Hold a flooded motor under a boat's hull plate and lead the water round it. From the motor cover's front face, on the shaft's axis: the cover is 41.5 mm wide; a 41.94 mm flange runs from 4 to 17.5 mm aft, drained underneath at 14.5 mm; a 20 mm boss with an M8 thread stands 10 mm forward and a 4 mm dowel, 15.5 mm up, 5 mm; the 50 mm rotor starts 26.5 mm aft. The leads' resin block, 15.4 mm wide, rises to 42.5 mm between 15.3 and 24 mm aft. The plate's pocket, 58 mm up, takes a tapered, round-ended section, 10 mm thick, from 37 mm forward to 14.5 mm aft, with M5 screws 20.5 mm forward and 3.5 mm aft that reach in 11.5 mm. It sees 600 N from ahead, 150 N sideways at its lowest point, and salt water; the motor adds 196 N of thrust forward or 165 N aft, 3.5 N m of torque, and 150 N down at its propeller's nut, 165 mm aft; 500 a year.

One piece does it all: a bullet 52 mm across and 62 mm long, with a strut up to the plate, a boss round the leads and a swept skeg below. I mill it from 6061-T6 billet, which needs no joints in the load path, and anodise it.

The motor slides in from behind. A 42 mm seat centres its flange; behind that the bore opens to 44 mm, so the drain stays free. One M8 screw, sunk in the tip, pulls the motor against the seat's floor through 15 mm of metal, and the dowel's hole stops it turning.

The leads' channel is 16 mm wide and open to the rear, so motor and resin block come out together.

The strut fills the pocket's section, with M5 threads 14 mm deep. The skeg is 4 mm thick; 150 N at its tip bends the root at about 55 MPa. Roots are blended at 2.6 mm.

The model, in build123d:

```python
"""Nose. x runs aft and z up from its rear face on the shaft's axis, 24 mm aft of the motor cover's front face.

NOSE_X and STRUT_SCREW_X count from the hull plate's rear face, AXIS_Z and PLATE_Z from the duct's lowest point.
"""

from math import asin, cos, radians, sin, tan
from build123d import *

DUCT_D = 121
DUCT_BORE = 113
AXIS_Z = DUCT_D / 2
PLATE_Z = AXIS_Z + DUCT_BORE / 2
EDGE_R = 1.5
STRUT_SCREW_X, STRUT_SCREW_PITCH = -171.5, 24
STRUT_SINK = 1.5
NOSE_X = -139
NOSE_D, NOSE_L, NOSE_TIP_R = 52, 62, 13
STRUT_FRONT, STRUT_CHORD, STRUT_T, STRUT_EDGE_R, STRUT_TAPER = -61, 51.5, 10, 4, 26
STRUT_TOP = PLATE_Z + STRUT_SINK - AXIS_Z
BOSS_L, BOSS_W, BOSS_TOP, BOSS_R = 14.5, 20, 42.5, 2
CHANNEL_W, CHANNEL_L = 16, 9
SKEG_T, SKEG_REAR, SKEG_DEPTH, SKEG_TIP_R, SKEG_SWEEP = 4, -11, 52, 4.5, 39
ROOT_R, RIM_BREAK = 2.6, 0.6
POCKET_D, POCKET_L = 42, 24  # the motor's seat, anodised like the rest
MOUTH_D, MOUTH_L = 44, 12  # leaves the motor's drain free
WELL_D, WELL_L = 22, 11  # clears the bearing cover's boss
TIP_BORE_D, TIP_BORE_L = 14, 12  # sinks the nose screw's head
BASE_PCD = 31
DOWEL_D = 4
DOWEL_TURN = 90
DOWEL_PLAY = 0.1
DOWEL_HOLE_L = 8
LEAD_IN = 0.5
THREAD_PITCH = 1.25
METRIC = {4: (0.7, 4.5, 8.96, 2.5), 5: (0.8, 5.5, 11.2, 3), 6: (1, 6.6, 13.44, 4)}
STRUT_SCREW = (5, 20)
NOSE_SCREW_HOLE = 9
STRUT_THREAD_L, STRUT_DRILL_L = 14, 17
DRILL_POINT = 140
STRUT_SCREW_AT = [(STRUT_SCREW_X + i * STRUT_SCREW_PITCH / 2, 0) for i in (-1, 1)]


def polar(r, angle):
    return r * cos(radians(angle)), r * sin(radians(angle))


def ogive(length, radius, tip):
    """An arc that leaves `radius` parallel to the axis and runs into a round tip: its radius, and where the two meet."""
    arc = ((length - tip) ** 2 + radius**2 - tip**2) / (2 * (radius - tip))
    turn = asin((length - tip) / (arc - tip))
    return arc, length - tip + tip * sin(turn), tip * cos(turn)


def tapped_hole(size, thread_l, drill_l):
    """The room of a blind tapped hole that runs down from z = 0."""
    core = (size - (METRIC[size][0] if size in METRIC else THREAD_PITCH)) / 2
    point = core / tan(radians(DRILL_POINT / 2))
    with BuildPart() as hole:
        with BuildSketch(Plane.XZ):
            Polygon((0, 0), (0, -drill_l - point), (core, -drill_l), (core, -thread_l), (size / 2, -thread_l), (size / 2, 0), align=None)
        revolve(axis=Axis.Z)
    return hole.part


def strut_section(play=0):
    """A round leading edge, two arcs to full thickness and a round trailing edge."""
    half, front = STRUT_T / 2 + play, STRUT_FRONT - play
    full, rear = STRUT_FRONT + STRUT_TAPER, STRUT_FRONT + STRUT_CHORD - STRUT_T / 2
    arc, along, out = ogive(STRUT_TAPER + play, half, STRUT_EDGE_R + play)
    with BuildSketch() as section:
        with BuildLine():
            ThreePointArc((full - along, out), (front, 0), (full - along, -out))
            RadiusArc((full - along, -out), (full, -half), -arc)
            Line((full, -half), (rear, -half))
            ThreePointArc((rear, -half), (rear + half, 0), (rear, half))
            Line((rear, half), (full, half))
            RadiusArc((full, half), (full - along, out), -arc)
        make_face()
    return section.sketch


def skeg_outline():
    """A swept fin with a round tip, in x and z; it starts inside the nose, halfway from the shaft's axis to the skin."""
    tip_x, tip_z = SKEG_REAR - SKEG_TIP_R, SKEG_TIP_R - SKEG_DEPTH
    dx, dz = polar(SKEG_TIP_R, 180 + SKEG_SWEEP)
    lead, root = (tip_x + dx, tip_z + dz), -NOSE_D / 4
    with BuildSketch() as outline:
        with BuildLine():
            Polyline((SKEG_REAR, tip_z), (SKEG_REAR, root), (lead[0] - (root - lead[1]) * tan(radians(SKEG_SWEEP)), root), lead)
            RadiusArc(lead, (SKEG_REAR, tip_z), -SKEG_TIP_R)
        make_face()
    return outline.sketch


def nose_skin():
    """The bullet with its strut, cable boss and skeg."""
    arc, along, out = ogive(NOSE_L, NOSE_D / 2, NOSE_TIP_R)
    with BuildPart() as skin:
        with BuildSketch(Plane.XY):
            with BuildLine():
                Polyline((-NOSE_L, 0), (0, 0), (0, -NOSE_D / 2))
                RadiusArc((0, -NOSE_D / 2), (-along, -out), arc)
                RadiusArc((-along, -out), (-NOSE_L, 0), NOSE_TIP_R)
            make_face()
        revolve(axis=Axis.X)
        extrude(strut_section(), STRUT_TOP)
        with BuildPart() as boss:
            Box(BOSS_L, BOSS_W, BOSS_TOP, align=(Align.MAX, Align.CENTER, Align.MIN))
            fillet(boss.edges().filter_by(Axis.Z).group_by(Axis.X)[0], BOSS_R)
        with BuildPart() as skeg:
            with BuildSketch(Plane.XZ):
                add(skeg_outline())
            extrude(amount=SKEG_T / 2, both=True)
            fillet(skeg.edges().filter_by(Plane.XZ), EDGE_R)
        roots = skin.edges().filter_by(GeomType.BSPLINE)
        steps = [e for e in skin.edges().filter_by(Axis.Z) if abs(e.center().X + BOSS_L) < 1e-3 and abs(abs(e.center().Y) - STRUT_T / 2) < 1e-3]
        fillet(roots + steps, ROOT_R)
        chamfer([e for e in skin.faces().sort_by(Axis.X)[-1].edges() if e.center().Z < BOSS_TOP - 1], RIM_BREAK)
    return skin.part


with BuildPart() as nose:
    add(nose_skin())
    # seat for the motor, which one screw draws home from the tip
    with Locations(Plane.YZ):
        Hole(MOUTH_D / 2, MOUTH_L)
        CounterBoreHole(WELL_D / 2, POCKET_D / 2, POCKET_L, POCKET_L + WELL_L)
    for d, x in ((MOUTH_D, 0), (POCKET_D, -MOUTH_L)):
        chamfer([e for e in nose.edges().filter_by(GeomType.CIRCLE) if abs(2 * e.radius - d) < 1e-3 and abs(e.arc_center.X - x) < 1e-3], LEAD_IN)
    with Locations(Plane((-NOSE_L, 0, 0), z_dir=(-1, 0, 0))):
        CounterBoreHole(NOSE_SCREW_HOLE / 2, TIP_BORE_D / 2, TIP_BORE_L)
    with Locations(Plane.YZ.offset(-POCKET_L)):
        with Locations(polar(BASE_PCD / 2, DOWEL_TURN)):
            Hole((DOWEL_D + DOWEL_PLAY) / 2, DOWEL_HOLE_L)
    # channel for the stator's lead block
    Box(CHANNEL_L, CHANNEL_W, BOSS_TOP, align=(Align.MAX, Align.CENTER, Align.MIN), mode=Mode.SUBTRACT)
    with Locations(*[(x - NOSE_X, y, STRUT_TOP) for x, y in STRUT_SCREW_AT]):
        add(tapped_hole(STRUT_SCREW[0], STRUT_THREAD_L, STRUT_DRILL_L), mode=Mode.SUBTRACT)

result = nose.part
```
